At the end of a robot's spindle bracket, an air regulator needs a mount that also shields the hoses behind the spindle.

Positions: u is outward from the bracket plate's front face, v is across it from its centre line.

- The bracket plate is 20 mm thick and 190 wide, and may be drilled from behind near its end.
- A side plate already stands on it from v = -95 to -83, reaching out to u = 144.
- The regulator is centred at u = 98, v = -6. Its flange is 90 mm square, with four M5 screws on a 100 mm circle at 45 degrees. A 40 mm neck with both hose fittings points toward the spindle.
- It weighs 0.4 kg and turns with the arm into any position. A user may pull on it with 200 N.
- Keep it light; it counts against the robot's payload.
- Foam dust. 300 a year.

A flat plate standing on edge does both jobs. I cut it by laser from 12 mm 6061-T6, 144 × 128 mm. It starts against the side plate at v = -83, ends level with it at u = 144, and reaches v = 45, just past the regulator's flange.

A 41 mm hole passes the neck, so both hoses leave on the sheltered side. The four M5 threads go right through, which gives 12 mm of thread.

Three M6 screws come through the bracket into the plate's edge, 46 mm apart and tapped 17 mm deep. The 12 mm thickness leaves 3 mm beside each thread. A 200 N pull at the regulator's far edge, 143 mm out, makes 29 N m. The plate bends at only 9 MPa, but the screws hold on a lever of 6 mm and share 4.8 kN, about 1.6 kN each. So the edge joint sets the thickness, not the plate's strength.

The part in build123d (millimetres):

```python
"""End plate. x = u + 60 and z = v; y runs along the bracket plate, away from the spindle, to the bracket's end at 442."""

import math
from collections import namedtuple
from build123d import *

PEDESTAL_H, SHOULDER_X, SHOULDER_Z, ARM_L, ELBOW_UP, FOREARM_L, WRIST_L = 460, 145, 540, 870, 210, 1025, 175
SIDE_STEP = 135
POSE = dict(S=-31.5, L=59, U=3.5, R=72.5, B=-42.5, T=-124)
ROLL = POSE["R"] - 180
BASE = Pos(0, 0, PEDESTAL_H) * Rot(0, 0, -90)
TURRET = BASE * Rot(0, 0, POSE["S"])
LOWER = TURRET * Pos(SHOULDER_X, 0, SHOULDER_Z) * Rot(0, POSE["L"], 0)
UPPER = LOWER * Pos(0, SIDE_STEP, ARM_L) * Rot(0, -POSE["U"], 0)
FORE = UPPER * Pos(0, 0, ELBOW_UP)
WRIST = FORE * Pos(FOREARM_L, 0, 0) * Rot(ROLL, 0, 0)
TILT = WRIST * Rot(0, POSE["B"], 0)
TOOL = TILT * Pos(WRIST_L, 0, 0) * Rot(POSE["T"], 0, 0)
CENTRE = (0, 0)


def polar(r, angle, at=CENTRE):
    return at[0] + r * math.cos(math.radians(angle)), at[1] + r * math.sin(math.radians(angle))


def circle_of(d, n, at=CENTRE):
    """n places on a bolt circle, straddling its centre lines."""
    return [polar(d / 2, (k + 0.5) * 360 / n, at) for k in range(n)]


def corners(u, v, at=CENTRE):
    return [(at[0] + a * u, at[1] + b * v) for a, b in ((-1, -1), (1, -1), (1, 1), (-1, 1))]


LEAD_IN = 0.5
PITCH = {3: 0.5, 4: 0.7, 5: 0.8, 6: 1, 8: 1.25, 10: 1.5, 12: 1.75, 20: 2.5}
TAP_DRILL = {3: 2.5, 4: 3.3, 5: 4.2, 6: 5, 8: 6.8, 10: 8.5, 12: 10.2, 20: 17.5}
FINE_PITCH = {10: 1, 12: 1.5, 14: 1, 16: 1.5}
ADAPTER_L, BRACKET_T, BRACKET_W, BRACKET_ENDS = 40, 20, 190, (-110, 442)
BRACKET_X = ADAPTER_L + BRACKET_T
GUARD_T = 12
GUARD_X = 204
END_PLATE_TO = 45
REGULATOR_AT = (158, -6)
REGULATOR_NECK = 40
Screws = namedtuple("Screws", "frame way head places size length")
END_SCREWS = Screws(TOOL, "-X", ADAPTER_L, [(BRACKET_ENDS[1] - GUARD_T / 2, z) for z in (-65, -19, 27)], 6, 35)
REGULATOR_SCREWS = Screws(TOOL, "+Y", BRACKET_ENDS[1] + 8, circle_of(100, 4, REGULATOR_AT), 5, 20)
WAYS = {"+X": (1, 0, 0), "-X": (-1, 0, 0), "+Y": (0, 1, 0), "-Y": (0, -1, 0), "+Z": (0, 0, 1), "-Z": (0, 0, -1)}


def sign(way):
    return 1 if way[0] == "+" else -1


def point(axis, h, at=CENTRE):
    """The point at h along an axis; at holds the other two coordinates in the order x, y, z."""
    u, v = at[:2]
    return Vector({"X": (h, u, v), "Y": (u, h, v), "Z": (u, v, h)}[axis[-1]])


def station(way, h, at=CENTRE, spin=0):
    """A place whose z looks the given way."""
    return Plane(point(way, h, at), x_dir=WAYS["+Y" if way[1] == "X" else "+X"], z_dir=WAYS[way]).location * Rot(0, 0, spin)


def rounded_polygon(points, radii):
    ends = []
    for k, (p, r) in enumerate(zip(points, radii)):
        a, b = (points[k - 1] - p).normalized(), (points[(k + 1) % len(points)] - p).normalized()
        half = math.radians(a.get_angle(b)) / 2
        ends.append((p + a * (r / math.tan(half)), p + (a + b).normalized() * (r / math.sin(half) - r), p + b * (r / math.tan(half))) if r else (p,))
    return closed(ends)


def closed(ends):
    """A face through corners (one point) and arcs (three), joined by lines."""
    edges = []
    for this, following in zip(ends, ends[1:] + ends[:1]):
        edges += [Edge.make_three_point_arc(*this)] if len(this) == 3 else []
        edges += [Edge.make_line(this[-1], following[0])] if (this[-1] - following[0]).length > 1e-6 else []
    return Face(Wire(edges))


def outline(axis, h, places, r=0):
    """A sketch square to an axis, through corners (u, v) or (u, v, radius)."""
    return rounded_polygon([point(axis, h, p) for p in places], [p[2] if len(p) > 2 else r for p in places])


def turn_about(axis, profile, at=CENTRE, mode=Mode.ADD):
    """Revolves a half section of (radius, height) or (radius, height, blend) about an axis."""
    sketch = rounded_polygon([point(axis, p[1], (at[0] - p[0], at[1])) for p in profile], [p[2] if len(p) > 2 else 0 for p in profile])
    return revolve(sketch, Axis(point(axis, 0, at), WAYS["+" + axis[-1]]), mode=mode)


def rod(axis, d, a, b, places=(CENTRE,), mode=Mode.ADD):
    """Cylinders along an axis, from a to b."""
    with Locations(*[station("+" + axis[-1], (a + b) / 2, at) for at in places]):
        Cylinder(d / 2, abs(b - a), mode=mode)


def prism(axis, places, a, b, r=0, mode=Mode.ADD):
    """Extrudes an outline along an axis, from a to b."""
    return extrude(outline(axis, a, places, r), b - a, dir=WAYS["+" + axis[-1]], mode=mode)


Cut = namedtuple("Cut", "kind size top floor places more")


def taps(size, top, floor, places, blind=True):
    """Tapped holes; blind ones are drilled two pitches deeper."""
    return Cut("tap", size, top, floor, list(places), 2 * PITCH[size] * blind)


def tapped_for(screws, top, through=None):
    depth = screws.head - sign(screws.way) * (screws.length + math.ceil(1.5 * PITCH[screws.size]))
    return taps(screws.size, top, depth if through is None else through, screws.places, through is None)


def drill_for(cut):
    return TAP_DRILL[cut.size] if cut.kind == "tap" else cut.size - FINE_PITCH[cut.size] if cut.kind == "port" else cut.size - 0.1 * (cut.kind == "ream")


def cutter(cut):
    """Half section of a round feature, downward from its mouth."""
    r, depth = cut.size / 2, abs(cut.top - cut.floor)
    if cut.kind in ("spot", "spigot", "back"):
        return [(cut.more / 2, 0), (r, 0), (r, -depth), (cut.more / 2, -depth)]
    if cut.kind == "seat":
        return [(0, 0), (r + LEAD_IN, 0), (r, -LEAD_IN), (r, -depth), (0, -depth)]
    if cut.kind == "ream" and cut.more:
        return [(0, 0), (r, 0), (r, -depth - cut.more), (0, -depth - cut.more - r / math.tan(math.radians(70)))]
    if cut.kind in ("tap", "port") and cut.more:
        core = drill_for(cut) / 2
        return [(0, 0), (r, 0), (r, -depth), (core, -depth), (core, -depth - cut.more), (0, -depth - cut.more - core / math.tan(math.radians(70)))]
    return [(0, 0), (r, 0), (r, -depth), (0, -depth)]


def machine(*setups):
    """Takes the features of set-ups, {way: [cuts]}, out of the piece being built."""
    for way, cuts in (item for setup in setups for item in setup.items()):
        for cut in cuts:
            if cut.kind == "flat":
                prism(way, corners(cut.size[0] / 2, cut.size[1] / 2, cut.places[0]), cut.top, cut.floor, cut.more, Mode.SUBTRACT)
                continue
            tool = turn_about("Z", cutter(cut), mode=Mode.PRIVATE)
            with Locations(*[station(way, cut.top, at) for at in cut.places]):
                add(tool, mode=Mode.SUBTRACT)


END_TAPS = {"-X": [tapped_for(END_SCREWS, BRACKET_X)], "+Y": [tapped_for(REGULATOR_SCREWS, BRACKET_ENDS[1], BRACKET_ENDS[1] - GUARD_T)]}

faces, top = (BRACKET_ENDS[1] - GUARD_T, BRACKET_ENDS[1]), GUARD_T - BRACKET_W / 2
with BuildPart() as plate:
    prism("Y", [(BRACKET_X, top), (GUARD_X, top), (GUARD_X, END_PLATE_TO, 6), (BRACKET_X, END_PLATE_TO)], *faces)
    rod("Y", REGULATOR_NECK + 1, *faces, [REGULATOR_AT], Mode.SUBTRACT)
    machine(END_TAPS)

result = plate.part
```
